Design the contact for a sealed three-way sensor socket. Heights count from the upper face of the socket's 2.0 mm plastic floor, which is moulded round the contact.

- Above: a blade 1.5 x 0.8 for the harness plug, reaching 8.3 up. It must open the plug's spring contact without scraping it.
- Below: a 0.4 mm bare wire is soldered on at 2.9 down.
- Neighbours: two contacts stand side by side, 5.4 between centres. Keep 1 mm of plastic between them.
- A crooked plug can put its whole 100 N push on one blade. The floor's plastic bears 78 MPa.
- 60,000 a year. The press dies can't coin an edge.

Everything follows from one thickness. The plug wants 0.8, so the contact is a flat blank of 0.8 brass strip, stamped without bends and then tinned.

Wings 4.2 wide and 0.8 high lie inside the floor. Below them the tail is 2.4 wide, so a push bears on (4.2 - 2.4) × 0.8 = 1.44 mm², or 69 MPa at 100 N. The wings leave 1.2 of plastic between neighbours. The tail has a 0.8 eye for the wire, with 0.8 of brass on each side.

The tip narrows from 1.5 to 0.8 in the blank. Its two broad faces are bevelled at 15 degrees to a 0.3 edge; these bevels are ground, since the die can't coin them. The blank's corners have 0.25 radii.

The part in CadQuery (millimetres):

```python
"""Terminal. Its origin is midway through the socket's floor, 1.0 below the floor's upper face.

FLOOR_Z and CEILING_Z are the floor's upper and lower faces in the socket, and serve here only to give its thickness.
"""

from math import radians, tan
import cadquery as cq

FLOOR_Z = 13.4
CEILING_Z = 11.4
BLADE_W, BLADE_T, BLADE_L, TIP_W, TIP_L = 1.5, 0.8, 8.3, 0.8, 1.2  # 150 series blade
TIP_T, BEVEL_ANGLE = 0.3, 15  # opens the plug's contact
WING_W, WING_H, WING_Z, PUNCH_R = 4.2, 0.8, -0.25, 0.25  # anchor in the socket's floor
TAIL_W, EYE_D, EYE_DROP = 2.4, 0.8, 0.9  # solder eye under the ceiling
FLOOR_T = FLOOR_Z - CEILING_Z
EYE_AT = -FLOOR_T / 2 - EYE_DROP
TAIL_END, TIP_END = EYE_AT - TAIL_W / 2, FLOOR_T / 2 + BLADE_L
TERMINAL_SIDE = [(TAIL_W / 2, TAIL_END), (TAIL_W / 2, WING_Z), (WING_W / 2, WING_Z), (WING_W / 2, WING_Z + WING_H),
                 (BLADE_W / 2, WING_Z + WING_H), (BLADE_W / 2, TIP_END - TIP_L), (TIP_W / 2, TIP_END)]
TERMINAL_OUTLINE = TERMINAL_SIDE + [(-x, z) for x, z in reversed(TERMINAL_SIDE)]

terminal = (
    cq.Workplane("XZ")
    .polyline(TERMINAL_OUTLINE)
    .close()
    .extrude(BLADE_T / 2, both=True)
    .edges("|Y")
    .fillet(PUNCH_R)
    .faces("<Y")
    .workplane(origin=(0, 0, EYE_AT))
    .hole(EYE_D)
)

# The tip's bevels are ground, as the die can't coin an edge
run = (BLADE_T - TIP_T) / 2 / tan(radians(BEVEL_ANGLE))
bevel = (
    cq.Workplane("YZ")
    .polyline([(TIP_T / 2, TIP_END), (BLADE_T / 2, TIP_END - run), (BLADE_T / 2, TIP_END)])
    .close()
    .extrude(BLADE_W, both=True)
)
terminal = terminal.cut(bevel).cut(bevel.mirror("XZ"))

result = terminal
```
